Background: in a tracked robot's running gear, two wheels share one rotating axle, which runs in a single bearing between them.

Requirements, measured from the bearing's middle:
- Bearing: bore 20 mm, width 16, tight on the axle.
- Wheels: bore 20 mm, hubs 19 mm thick, inner faces 35 mm out on each side, tread 27 mm wide from that face.
- The outer wheel is fitted last, after the track is on. Both come off for service.
- A cap over each hub presses the wheel inward with one M10 countersunk screw, 25 mm long, through 10 mm of cap.
- Worst load: 4.3 kN of belt pull at the front wheels, shared by the two wheels, while turning.
- Mud, water and grit.
- 1,500 a year, all alike.

With one bearing in the middle, each end is a rotating cantilever. Each wheel's 2.15 kN acts 48.5 mm out, or 40.5 mm beyond the bearing's edge, giving 87 N m. On a 20 mm section of 785 mm³ that is 111 MPa. It reverses with every turn of the axle, and a sharp corner at the collar's foot would raise it about 2.3 times, to 255 MPa, where steel C45 endures about 250. So that corner has a 0.5 mm radius, which clears the bearing's own 0.6 mm corner and holds the rise to about double, 220 MPa. The margin is thin.

The axle is turned from bar. One side has a 26 mm collar, 27 mm long, between bearing and inner wheel, so bearing and wheel both seat on solid steel. Beyond the bearing, the other side steps down to 19.95 mm, so that the bearing can be pushed on from there; a loose spacer will fill that gap.

The bearing seat is 20.01 mm for a press fit. The wheel seats are 19.95, so wheels slide off by hand. Each end stops 0.5 mm short of the hub's face, so the cap clamps the wheel and not the axle. Both ends are tapped M10, 18 mm deep. Zinc, with fits masked, keeps rust off the rest; the bare wheel seats are greased at assembly, or rust would hold the wheels on.

The model, in FreeCAD:

```python
"""Axle."""

import FreeCAD as App
import Part
from FreeCAD import Vector

WHEEL_OUT = 35
WHEEL_WEB = 19
HUB_BEARING = (20, 42, 16)
PITCH = {3: 0.5, 4: 0.7, 5: 0.8, 6: 1, 8: 1.25, 10: 1.5, 12: 1.75}
X, Z = Vector(1, 0, 0), Vector(0, 0, 1)


def turned(corners):
    """A body of revolution about Z. Corners are (diameter, z)."""
    points = [Vector(d / 2, 0, z) for d, z in corners]
    section = Part.Face(Part.makePolygon(points + points[:1]))
    return section.revolve(Vector(0, 0, 0), Z, 360)


def tapped(d, depth):
    """Blind tapped hole, down from the origin: the thread at its major diameter, then the tap drill and its point."""
    core, floor = round(d - PITCH[d] + 0.01, 1), -depth - 2 * PITCH[d]
    return turned([(0, floor - 0.3 * core), (core, floor), (core, -depth), (d, -depth), (d, 0), (0, 0)])


end, seat = WHEEL_OUT + WHEEL_WEB - 0.5, HUB_BEARING[2] / 2
edge = 0.5  # chamfer on the square outer corners
axle = turned([
    (0, -end),
    (19.95 - 2 * edge, -end), (19.95, -end + edge),
    (19.95, -WHEEL_OUT),
    (26 - 2 * edge, -WHEEL_OUT), (26, -WHEEL_OUT + edge),
    (26, -seat - edge), (26 - 2 * edge, -seat),
    (20.01, -seat),
    (20.01, seat),
    (19.95, seat + 1),
    (19.95, end - edge), (19.95 - 2 * edge, end),
    (0, end),
])

circles = [e for e in axle.Edges if isinstance(e.Curve, Part.Circle) and abs(e.CenterOfMass.z + seat) < 0.01]
foot = min(circles, key=lambda e: e.Length)
axle = axle.makeFillet(0.5, [foot])  # the collar's foot is bent hardest; the bearing's own corner is 0.6

hole = tapped(10, 18).translated(Z * end)
for angle in (0, 180):
    axle = axle.cut(hole.rotated(Vector(0, 0, 0), X, angle))

result = axle
Part.show(result)
```
